This part houses a muscle stimulator on the wearer's belt, at the left hip, indoors and under the hand; 40 a year. The board is 46 × 68 × 1.6 mm, with four screws 38 × 60 apart, and needs 7 mm free below it. One side must take an M12 cable gland with an 18 mm nut, and an M9 electrode socket with flats 8.2 apart, which reach 5 and 3.5 mm inside. The belt is 25 mm webbing, 1 mm thick and doubled, and the case must slide along it by hand yet stay where it is put. A separate lid closes the outer side and must go on one way only. Loads are knocks and the tug of a cable.

A tub with its opening outward lets the board go in last, with the belt behind it. It measures 66 × 95 × 24 mm with 2.5 mm walls, sintered in PA12: loops, posts and screw columns come in one piece, and no mould is needed.

The board's posts end 10 mm from the case's back, which leaves 7.5 free below the board. They stand 5 mm off the middle, so 12.5 mm stay free on the side of the gland and socket for their inner ends and the wires. The socket's hole has two flats that keep it from turning.

Two loops, each 12 mm wide, open 1.5 mm for 2 mm of doubled webbing. That squeeze of 0.5 mm is meant to hold the case in place. Sintering can miss a size by 0.3 mm: a loop drawn 1.8 mm open could come out at 2.1 mm and slip, but one drawn at 1.5 mm comes out at 1.8 mm at most, and still squeezes the webbing by 0.2 mm. A loop that comes out too tight is filed until the case slides by hand.

Tapping screws go into 2.3 mm pilot holes, in the posts and in four corner columns. A small rib on the upper wall keys the lid. At the belt, the front corners blend out to a 28 mm radius. Two low ribs, each 52 mm long, run along the front wall. At the lower one the wall is flat over only 54 mm: the ends of a 64 mm rib would stand about 0.6 mm clear of the rounded corners, where they could catch and break.

CAD program (FreeCAD, mm):

```python
"""Hip case, lying on its back: z = 0 is the back, at the belt; z points outward, y up, and x to the wearer's rear, so the "left" wall is the front one."""

import math

import FreeCAD as App
import Part
from FreeCAD import Vector

DRILL_POINT = 140

DOWN = Vector(0, 0, -1)
ELECTRODE_THREAD = (9, 0.6)
GLAND_THREAD = (12, 1.5)
ELECTRODE_FLATS = 8.2
PANEL_PLAY = 0.2
WEBBING_T = 1
BELT_W = 25
SPARE_LIFT = WEBBING_T + 0.2
BELT_FACE = WEBBING_T / 2 + SPARE_LIFT
LOOP_GRIP = 0.7  # off the 2.2 that the doubled belt takes up with 0.2 of air between its layers, so the loops squeeze the webbing itself by 0.5, more than sintering's error of 0.3
CASE_WALL = 2.5
CASE_BOSS = 7
CASE_BOSS_IN = 7
CASE_PILOT = 2.3
BOARD_SEAT = 10
LID_KEY = 2
HIP_CASE = (66, 95, 24)
HIP_CORNER = 14
HIP_BLEND = 28
HIP_RIBS, HIP_RIB = (13, 19), (52, 2.4, 1)  # on the front wall, so far from the back; length, width, height. The wall is flat over 54 at the lower rib
HIP_GLAND = (-17, 13)
ELECTRODE_AT = (17, 12)
STIM_SCREWS = [(x, y) for x in (-19, 19) for y in (-30, 30)]
STIM_BOARD_X = -5


def drilled(mouths, d, depth):
    """What the drills take out."""
    cuts = []
    for mouth in mouths:
        hole = Part.makeCylinder(d / 2, depth, mouth, DOWN)
        point = Part.makeCone(d / 2, 0, d / 2 / math.tan(math.radians(DRILL_POINT / 2)), mouth + DOWN * depth, DOWN)
        cuts.append(hole.fuse(point))
    return cuts


def rounded_outline(corners, z):
    """A rectangle of (x, y, corner radius), at height z."""
    points = [Vector(x, y, z) for x, y, radius in corners]
    arcs = []
    for i, corner in enumerate(points):
        radius = corners[i][2]
        start = corner + (points[i - 1] - corner).normalize() * radius
        end = corner + (points[(i + 1) % 4] - corner).normalize() * radius
        centre = start + end - corner
        arcs.append((start, centre + (corner - centre).normalize() * radius, end))
    edges = []
    for i, arc in enumerate(arcs):
        edges.append(Part.Arc(*arc).toShape())
        edges.append(Part.LineSegment(arc[2], arcs[(i + 1) % 4][0]).toShape())
    return Part.Wire(edges)


def panel_hole(wall, thread, thickness, flats=None):
    """The hole for a fitting that a nut holds in a wall."""
    hole = Part.makeCylinder(thread / 2 + PANEL_PLAY, thickness, Vector(0, 0, -thickness))
    if flats:
        width = flats + PANEL_PLAY
        hole = hole.common(Part.makeBox(2 * thread, width, thickness, Vector(-thread, -width / 2, -thickness)))
    return hole.transformed(wall.toMatrix())


def lid_screws(size, corner):
    inset = CASE_BOSS_IN + (corner - 10) / 2
    return [(i * (size[0] / 2 - inset), j * (size[1] / 2 - inset)) for i in (-1, 1) for j in (-1, 1)]


def case_wall(size, side, at):
    """A placement on a case's "top", "bottom", "left" or "right" wall, its z axis outward."""
    x, y = {"top": (0, 1), "bottom": (0, -1), "left": (-1, 0), "right": (1, 0)}[side]
    x_dir, z_dir = Vector(abs(y), abs(x), 0), Vector(x, y, 0)
    return App.Placement(Vector(x * size[0] / 2 or at[0], y * size[1] / 2 or at[0], at[1]),
                         App.Rotation(x_dir, z_dir.cross(x_dir), z_dir, "ZXY"))


def lid_key(size):
    """Where a rib on a tub's upper wall enters a notch in the lid's tongue, so that the lid goes on one way only."""
    return size[0] / 5, size[1] / 2 - CASE_WALL


def case_body(size, corner, blend, inset=0):
    """A case's outside, or the room so far inside it. At the back, the corners of its left wall have the radius blend."""
    x, y = size[0] / 2 - inset, size[1] / 2 - inset
    outlines = []
    for z in (inset, size[2]):
        left, right = blend + (corner - blend) * z / size[2] - inset, corner - inset
        outlines.append(rounded_outline([(-x, -y, left), (x, -y, right), (x, y, right), (-x, y, left)], z))
    return Part.makeLoft(outlines, True, True)


def belt_loop(x, webbing):
    """A belt loop on the back, centred on x."""
    length, width, height = 12, BELT_W + 9, webbing + 3.2
    loop = Part.makeBox(length, width, height, Vector(x - length / 2, -width / 2, 1 - height))
    loop = loop.makeFillet(1, [e for e in loop.Edges if abs(e.Length - length) < 0.01])
    gap = webbing - LOOP_GRIP
    return loop.cut(Part.makeBox(length, BELT_W + 1, gap, Vector(x - length / 2, -(BELT_W + 1) / 2, -gap)))


def case_tub(size, corner, board_screws, glands, loops, blend=0):
    """A tub with screw columns, board posts, gland holes, and belt loops on its back."""
    height, webbing = size[2], BELT_FACE + WEBBING_T / 2
    columns = []
    for x, y in lid_screws(size, corner):
        x, y = x + math.copysign(CASE_BOSS, x), y + math.copysign(CASE_BOSS, y)
        column = Part.makeBox(3 * CASE_BOSS, 3 * CASE_BOSS, height, Vector(x - 1.5 * CASE_BOSS, y - 1.5 * CASE_BOSS, 0))
        columns.append(column.makeFillet(CASE_BOSS / 2, [e for e in column.Edges if abs(e.Length - height) < 0.01]))
    room = case_body(size, corner, blend or corner, CASE_WALL).cut(columns)

    tub = case_body(size, corner, blend or corner)
    tub = tub.makeFillet(3, [e for e in tub.Edges if abs(e.CenterOfMass.z) < 0.01])
    tub = tub.cut(room)

    x, y = lid_key(size)
    key = Part.makeBox(LID_KEY, 2 * LID_KEY, LID_KEY + 1, Vector(x - LID_KEY / 2, y - LID_KEY, height - LID_KEY - 1))
    posts = [Part.makeCylinder(CASE_BOSS / 2, BOARD_SEAT - 1, Vector(x, y, 1)) for x, y in board_screws]
    tub = tub.fuse([key] + posts + [belt_loop(x, webbing) for x in loops]).removeSplitter()

    cuts = [panel_hole(wall, GLAND_THREAD[0], CASE_WALL) for wall in glands]
    cuts += drilled([Vector(x, y, height) for x, y in lid_screws(size, corner)], CASE_PILOT, 12)
    cuts += drilled([Vector(x, y, BOARD_SEAT) for x, y in board_screws], CASE_PILOT, BOARD_SEAT - 1.6)
    return tub.cut(cuts)


def wall_rib(wall, length, width, height, taper):
    """A rib with round ends and tapered sides, standing on a wall."""
    x = (length - width) / 2
    outlines = []
    for z in (0, height):
        r = width / 2 - z * math.tan(math.radians(taper))
        outlines.append(Part.Wire([
            Part.LineSegment(Vector(-x, -r, z), Vector(x, -r, z)).toShape(),
            Part.Arc(Vector(x, -r, z), Vector(x + r, 0, z), Vector(x, r, z)).toShape(),
            Part.LineSegment(Vector(x, r, z), Vector(-x, r, z)).toShape(),
            Part.Arc(Vector(-x, r, z), Vector(-x - r, 0, z), Vector(-x, -r, z)).toShape(),
        ]))
    return Part.makeLoft(outlines, True, True).transformed(wall.toMatrix())


HIP_GLANDS = [case_wall(HIP_CASE, "right", HIP_GLAND)]
ELECTRODE_WALL = case_wall(HIP_CASE, "right", ELECTRODE_AT)
STIM_POSTS = [(STIM_BOARD_X + x, y) for x, y in STIM_SCREWS]

case = case_tub(HIP_CASE, HIP_CORNER, STIM_POSTS, HIP_GLANDS, (-20, 20), HIP_BLEND)
case = case.fuse([wall_rib(case_wall(HIP_CASE, "left", (0, z)), *HIP_RIB, 20) for z in HIP_RIBS])
case = case.cut(panel_hole(ELECTRODE_WALL, ELECTRODE_THREAD[0], CASE_WALL, ELECTRODE_FLATS))

result = case.removeSplitter()
Part.show(result)
```
